One side of a trailing caster fork; two are needed per robot, 800 a year. Positions are from the swivel axis, rearward, and down from the top of the crown.

1. The crown is a steel plate 6 mm thick, 62 mm wide between the two sides, reaching from 28 mm ahead to 36 mm behind the axis.
2. The wheel turns on an M8 bolt, 42 mm behind and 108 mm down. Its hub and spacers fill the 62 mm between the sides.
3. A 2 mm mud scraper lies against the outer face. On each side an M4 screw holds it, 15 mm behind the bolt at the same height; a nut inside couldn't be reached once the wheel is in.
4. A kerb hit puts 850 N rearward on each side at the bolt.
5. Mud, wet grass, stones.

A single U-shaped fork this deep is awkward to fold, so each side is a flat plate, laser cut from S355 and welded to the crown's edge. Being flat, the same piece serves left and right.

The top is 64 mm long, as the crown is. From there the plate slants back to the axle and narrows to about 40 mm at the bolt. The kerb's moment is greatest under the crown: 850 x 102 = 87 N m on a section of 64 x 4 mm, which is 32 MPa.

The scraper's screw needs thread in the plate itself. At 4 mm thick it gives an M4 screw one diameter of hold. The axle hole is 8.2 mm, with 10 mm of metal below it. The lower corners are rounded.

The model, in FreeCAD:

```python
"""Fork leg."""

import math

import FreeCAD as App
import Part
from FreeCAD import Vector

TRAIL = 42
CASTER_D = 180
FORK_Z = 198
FORK_FRONT = -28
FORK_REAR = 36
FORK_EYE = 14
FORK_T = 4
AXLE_HOLE = 8.2
SCRAPER_SCREW = 15


def outline(points):
    """A face through points (y, z); a third number rounds that corner."""
    corners = [Vector(0, p[0], p[1]) for p in points]
    ends = []
    arcs = []
    for i, p in enumerate(points):
        corner = corners[i]
        if len(p) < 3:
            ends.append((corner, corner))
            arcs.append(None)
            continue
        radius = p[2]
        back = (corners[i - 1] - corner).normalize()
        ahead = (corners[(i + 1) % len(corners)] - corner).normalize()
        half = back.getAngle(ahead) / 2
        setback = radius / math.tan(half)
        start = corner + back * setback
        end = corner + ahead * setback
        middle = corner + (back + ahead).normalize() * (radius / math.sin(half) - radius)
        ends.append((start, end))
        arcs.append(Part.Arc(start, middle, end).toShape())

    edges = []
    for i, arc in enumerate(arcs):
        edges.append(Part.LineSegment(ends[i - 1][1], ends[i][0]).toShape())
        if arc:
            edges.append(arc)
    return Part.Face(Part.Wire(edges))


def plate(points, t):
    """Extrudes an outline from the YZ plane."""
    return outline(points).extrude(Vector(t, 0, 0))


def hole(y, z, d, t):
    """Cutter for a hole through the wall that starts on the YZ plane."""
    return Part.makeCylinder(d / 2, t + 0.2, Vector(-0.1, y, z), Vector(1, 0, 0))


tapped = True

# welded to the crown, since a fork this deep doesn't go on the brake
eye = CASTER_D / 2 - FORK_Z
leg = plate([
    (FORK_FRONT, 0),
    (FORK_FRONT, -24, 20),
    (TRAIL - 8, eye - FORK_EYE, 12),
    (TRAIL + 2 * FORK_EYE, eye - FORK_EYE, 10),
    (FORK_REAR, -24, 20),
    (FORK_REAR, 0),
], FORK_T)
leg = leg.cut(hole(TRAIL, eye, AXLE_HOLE, FORK_T))
if tapped:
    leg = leg.cut(hole(TRAIL + SCRAPER_SCREW, eye, 4, FORK_T))  # M4

result = leg
Part.show(result)
```
